When power fails, a pin springs up beside a robot's motor shaft and must catch something that turns with it. That catcher sits loosely on the 35 mm shaft, squeezed between two friction rings 42 mm across, and lets the shaft slip on at up to 4.8 N m. The pin's axis is parallel to the shaft, 36 mm from its centre. Its square-edged head is 12 mm wide, and 3 mm of its height crosses the catcher's plane. The motor does up to 3,030 rpm in either direction, and the catcher alone is stopped dead, so it should be light. Each robot has three, which makes 4,500 a year.

Only this piece is stopped dead, so I make it a thin star: a 42 mm hub that matches the friction rings, and three slender teeth, 1.5 mm thick. The teeth reach 32.7 mm from the centre and overlap the pin's head by 2.7 mm. They are symmetrical, as the motor turns both ways. With three teeth a gap passes in up to 6.6 ms at 3,030 rpm, less the pin's width; more teeth would leave the pin less time to rise.

Each tooth tapers from 6.5 to 2 mm. At the slip torque its tip takes 147 N, and bending peaks at about 210 MPa where it is 4 mm wide. The impact adds to that and must be tested, so I take spring steel and blend the roots with 8 mm radii. The bore has 0.2 mm of play on the radius. A flat outline like this is laser-cut from sheet.

The part in FreeCAD (millimetres):

```python
"""Arm ratchet."""

import math
import FreeCAD as App
import Part
from FreeCAD import Vector

shaft = 17.5
hub = 21
teeth = 32.7
root = 6.5
RATCHET_T = 1.5
TEETH = 3
TOOTH_TIP = 2
TOOTH_BLEND = 8
RATCHET_PLAY = 0.2

tooth = Part.Face(Part.makePolygon([
    Vector(hub - 1, -root / 2, 0),
    Vector(teeth, -TOOTH_TIP / 2, 0),
    Vector(teeth, TOOTH_TIP / 2, 0),
    Vector(hub - 1, root / 2, 0),
    Vector(hub - 1, -root / 2, 0),
])).extrude(Vector(0, 0, RATCHET_T))

star = Part.makeCylinder(hub, RATCHET_T).multiFuse(
    [tooth.rotated(Vector(0, 0, 0), Vector(0, 0, 1), i * 360 / TEETH) for i in range(TEETH)]
).removeSplitter()

roots = [e for e in star.Edges
         if e.BoundBox.ZLength > RATCHET_T / 2
         and math.hypot(e.CenterOfMass.x, e.CenterOfMass.y) < hub + 1]
star = star.makeFillet(TOOTH_BLEND, roots)

ratchet = star.cut(Part.makeCylinder(shaft + RATCHET_PLAY, RATCHET_T))

result = ratchet
Part.show(result)
```
